- Keeps rain out of the seam between a cargo box and its lid. Datum: the box's centre.
- Box rim: a flat band from 336 × 386 mm (corner radius 21) out to 376 × 426 mm (radius 41).
- Lid: flat underneath from about 358 × 408 mm outward, past the rim's band.
- Shut, the two faces are 4 mm apart. Both are moulded or formed plastic, and the gap may grow by 0.5 mm in places.
- Eight latches, closed by finger, hold the lid. The seal may ask 40 N of each, so that they close easily.
- The lid is lifted off at every delivery.
- 50 a year.

Uneven plastic faces and a low closing force both call for something soft. I use EPDM foam that gives about 20 kPa when squeezed by a third.

At 6 mm free thickness it closes to 4 mm, exactly that third. Where the gap grows to 4.5 mm it is still squeezed by a quarter.

The two flat faces overlap in a band nearly 9 mm wide, and an 8 mm strip fits on it, from 360 × 410 to 376 × 426 mm. Its middle line is 1,508 mm long, so the closing force is 1,508 × 8 mm × 0.02 MPa = 241 N, or 30 N a latch.

It is laser-cut from sheet as one closed ring. That wastes the middle of the sheet, but strip cut to length would leave a joint for water to find. The corners follow the rim, with a 41 mm radius outside and 33 mm inside.

Nothing in its shape holds the ring when the lid is lifted off, so it is glued to the lid's flat underside and only rests on the box's rim.

The model, in build123d:

```python
"""Lid gasket."""

from build123d import *

BOX = (366, 416)
BOX_CORNER = 36
RIM_OUT = 11
RIM_EDGE = 6
GASKET_FREE = 6
GASKET_W = 8


def box_outline(grow, z):
    """The box's plan, grown all round, at a height."""
    with BuildSketch(Plane.XY.offset(z)) as s:
        RectangleRounded(BOX[0] + 2 * grow, BOX[1] + 2 * grow, BOX_CORNER + grow)
    return s.sketch


outer, inner = box_outline(RIM_OUT - RIM_EDGE, 0), box_outline(RIM_OUT - RIM_EDGE - GASKET_W, 0)
with BuildPart() as part:
    extrude(outer - inner, amount=GASKET_FREE)

result = part.part
```
